- The bright centre of a lit ear on a robot's head. It also holds the ear's lens in place.
- Datum: the flat seat on the side of the head. An M8 threaded insert, 12 mm deep, is set there on the ear's axis.
- On the seat lie a 2 mm plate, a 9 mm high metal ring and a 4 mm lens, so the lens's outer face is 15 mm out.
- The lens is 58 mm across with a 9 mm hole. The ring supports it from 49 mm diameter outward.
- A green rim of the lens must stay visible all round.
- Fitted and removed by hand, from outside. No load beyond clamping the lens.
- 10 a year.

Disc and fastener can be one piece, so no screw head shows in the middle of the ear. I turn it from 6061-T6 bar: stem first, then the face, where the tool's fine rings give a spun look.

The face is 51 mm across. It overlaps the ring's 49 mm opening by 1 mm all round, so the lens is squeezed over metal and does not bend into the hollow. It also leaves 3.5 mm of the 58 mm lens glowing outside it.

The stem is 8 mm thick and 26 mm long. The plate, ring and lens take 15 mm, and 11 mm reaches into the 12 mm insert. That is ample for a part tightened by hand, and the stem cannot bottom before the lens is held. Its end has a 0.8 mm chamfer to find the thread.

The disc is 2 mm thick at the rim and rises to 4 mm in the middle, a shallow cone that catches the light.

CAD program (build123d, mm):

```python
"""Ear disc. z = 0 is its underside, on the lens's outer face, 15 mm out from the seat on the head; z points away from the head."""

import math
from functools import cache
from build123d import *

EAR_DISC_D = 51
EAR_STEM = (8, 26)


def polar(r, angle, about=(0, 0)):
    return (about[0] + r * math.cos(math.radians(angle)), about[1] + r * math.sin(math.radians(angle)))


def bearing_of(a, b):
    return math.degrees(math.atan2(b[1] - a[1], b[0] - a[0]))


def chained(corners):
    """A face from corners, each a point or the three points of an arc, joined by lines."""
    edges = []
    for here, there in zip(corners, corners[1:] + corners[:1]):
        if len(here) == 3:
            edges.append(Edge.make_three_point_arc(*here))
        if math.dist(here[-1], there[0]) > 1e-6:
            edges.append(Edge.make_line(here[-1], there[0]))
    face = Face(Wire(edges))
    return face if face.normal_at().Z > 0 else -face


def outline(points):
    """A polygon; a third number rounds that corner."""
    corners = []
    for k, p in enumerate(points):
        r = p[2] if len(p) > 2 else 0
        if not r:
            corners.append([tuple(p[:2])])
            continue
        a, b = bearing_of(p, points[k - 1]), bearing_of(p, points[(k + 1) % len(points)])
        half = ((b - a + 180) % 360 - 180) / 2
        run, rise = r / math.tan(math.radians(abs(half))), r / math.sin(math.radians(abs(half))) - r
        corners.append([polar(run, a, p), polar(rise, a + half, p), polar(run, b, p)])
    return chained(corners)


def spun(points, place=Location(), mode=Mode.ADD):
    """A profile of (radius, z) turned about z."""
    revolve(place * (Plane.XZ * outline(points)), axis=Axis(place), mode=mode)


EAR_DISC = [(0, -EAR_STEM[1]), (EAR_STEM[0] / 2 - 0.8, -EAR_STEM[1]), (EAR_STEM[0] / 2, 0.8 - EAR_STEM[1]), (EAR_STEM[0] / 2, 0), (EAR_DISC_D / 2, 0), (EAR_DISC_D / 2, 2), (0, 4)]


@cache
def make_ear_disc():
    with BuildPart() as part:
        spun(EAR_DISC)
    return part.part


result = make_ear_disc()
```
